The job is a pull rod for a spring balancer, 1,500 a year. Springs push on a piston at its rear end, and the rod draws a robot arm's crank pin with up to 28 kN. It never pushes.

All positions are from the balancer's trunnion axis, forward positive. The rod slides in a graphite-plugged bronze bush of 40 mm bore, from 255 to 295 mm, with a wiper in front. Its front end takes a bought rod end with an M24 male thread 35 mm long, whose eye lies 70 mm beyond the rod's face. That eye travels between 450 and 604 mm. At the rear the piston is held by an M20 screw, which goes 36 mm into the rod. The piston and its screw reach 34 mm behind the rod's end face, and the balancer's lid is at -132 mm. Up to 230 mm of rod is out in a dusty hall.

With the eye at 450 mm, the rod's front face is at 380. The lid at -132 mm and the 34 mm behind the rod's end leave room back to -98. A length of 473 mm puts the rear end at -93, so about 5 mm stays free at the lid. At the other end of travel the rear end is at 61 mm, still far behind the bush.

The bush sets the diameter, and I grind the rod to 39.92 mm for running play. Strength is no issue: round the M24 thread 799 mm² is left, and 28 kN gives 35 MPa.

So plain C45 bright bar does, faced and tapped at both ends. The front has M24, 42 mm deep, for the rod end. The rear has M20, also 42 mm deep, for the piston's screw. Hard chrome protects the exposed length from dust and rust and gives the bush a hard surface. Chamfers of 1 mm lead the rod through bush and wiper.

CAD program (CadQuery, mm):

```python
"""Balancer rod. z = 0 is its rear end face, not the trunnion axis; z points forward, to the rod end."""

import math
import cadquery as cq

PITCH = {3: 0.5, 4: 0.7, 5: 0.8, 6: 1, 8: 1.25, 10: 1.5, 12: 1.75, 16: 2, 20: 2.5, 24: 3}
TAP_DRILL = {3: 2.5, 4: 3.3, 5: 4.2, 6: 5, 8: 6.8, 10: 8.5, 12: 10.2, 16: 14, 20: 17.5, 24: 21}
ROD = 40
ROD_PLAY = 0.08
ROD_LENGTH = 473


def tapped(d, z0, z1):
    """Threads from z0 to z1; blind ones are drilled three pitches deeper."""
    depth, core = abs(z1 - z0), TAP_DRILL[d]
    drill = depth + 3 * PITCH[d]
    way = math.copysign(1, z1 - z0)
    plane = cq.Plane(origin=(0, 0, z0), xDir=(1, 0, 0), normal=(0, -way, 0))
    return (
        cq.Workplane(plane)
        .polyline([
            (0, 0),
            (d / 2, 0),
            (d / 2, depth),
            (core / 2, depth),
            (core / 2, drill),
            (0, drill + 0.3 * core),
        ])
        .close()
        .revolve(360, (0, 0), (0, 1))
    )


rod = (
    cq.Workplane("XY")
    .circle((ROD - ROD_PLAY) / 2)
    .extrude(ROD_LENGTH)
    .faces("<Z or >Z")
    .chamfer(1)
    .cut(tapped(20, 0, 42))
    .cut(tapped(24, ROD_LENGTH, ROD_LENGTH - 42))
)

result = rod
```
